In the head of a bellows pump for hot acids, the suction poppet needs a guide, a stop and a rest for its spring. This part gives all three and stands inside the liquid chamber. Datum: the head's valve floor on the valve's axis, z into the chamber; mm.

- Head: tapped M36 × 1.5 from z 2.5 to its face at z 22. The poppet's seat is in the head, at z 0.
- Poppet: ribs 27.6 across, tail at z 43 when shut; it must stop after 5 of lift, with up to 60 N (0.1 MPa on its end).
- Spring: 22 outside, 18 inside, resting at z 48.
- Flow: 20 L/min, through a passage of at least 15.
- Room: the bellows' moving end comes to z 75; its wall leaves a radius of 29 round the axis.
- The part must unscrew for service.
- Liquid to 100 °C with the same pressure inside and out; no metal or rubber.
- Yearly need: 600.

Pressure is equal inside and out, so the thread only has to hold the case, not seal it. PTFE withstands the chemicals, and the piece is turned from bar with bore and thread on one axis.

The bore is 28 mm, which leaves the poppet's ribs 0.4 mm of play. It is 48 mm deep, so the poppet's tail at z 43 meets the floor after exactly 5 mm. The spring rests on the same floor, round the outlet. That outlet is 15 mm, with its inner edge opened to 17 mm.

The M36 thread runs from z 5 to 24 on a 34 mm body. Its plain end enters the hole first, and a 1 mm lead starts the thread.

At 58 mm long the case stays 17 mm short of the bellows' end. The floor is 10 mm thick, and a hexagon 30 mm across flats is milled on its last 6 mm for a socket.

The model, in build123d:

```python
"""Valve case. Guides the suction poppet, which seats in the head."""

from collections import namedtuple
from build123d import *

Thread = namedtuple("Thread", "d pitch drill flank", defaults=[60])
M36 = Thread(36, 1.5, 34.5)
THROAT_D = 15
SEAT_D = 17
CASE_D, CASE_L, CASE_BORE, CASE_DEPTH, CASE_FLATS, CASE_HEX_L, CASE_THREAD = 34, 58, 28, 48, 30, 6, (5, 24)
ON = (Align.CENTER, Align.CENTER, Align.MIN)


def section(*points):
    """Half section of a round piece, from (diameter, z) points."""
    with BuildSketch(Plane.XZ) as half:
        Polygon(*[(d / 2, z) for d, z in points], align=None)
    return half.sketch


def recess(inner, outer, z, height):
    """Cuts a ring or, with inner 0, a bore about the axis."""
    revolve(section((inner, z), (outer, z), (outer, z + height), (inner, z + height)), Axis.Z, mode=Mode.SUBTRACT)


def flats(across, z, height, count=6):
    with Locations((0, 0, z)), PolarLocations(across, count, start_angle=90):
        Box(across, 2 * across, height, align=ON, mode=Mode.SUBTRACT)


def valve_body(length, depth, thread_to):
    with BuildPart() as p:
        Cylinder(CASE_D / 2, length, align=ON)
        low, lead = CASE_THREAD[0], (M36.d - CASE_D) / 2
        revolve(section((CASE_D, low), (M36.d, low + lead), (M36.d, thread_to), (CASE_D, thread_to)), Axis.Z)
        recess(0, CASE_BORE, 0, depth)
        with Locations(Pos(0, 0, depth) * Rot(180, 0, 0)):
            CounterSinkHole(THROAT_D / 2, SEAT_D / 2, counter_sink_angle=90)
    return p.part


body = valve_body(CASE_L, CASE_DEPTH, CASE_THREAD[1])
with BuildPart() as p:
    add(body)
    flats(CASE_FLATS, CASE_L - CASE_HEX_L, CASE_HEX_L)

result = p.part
```
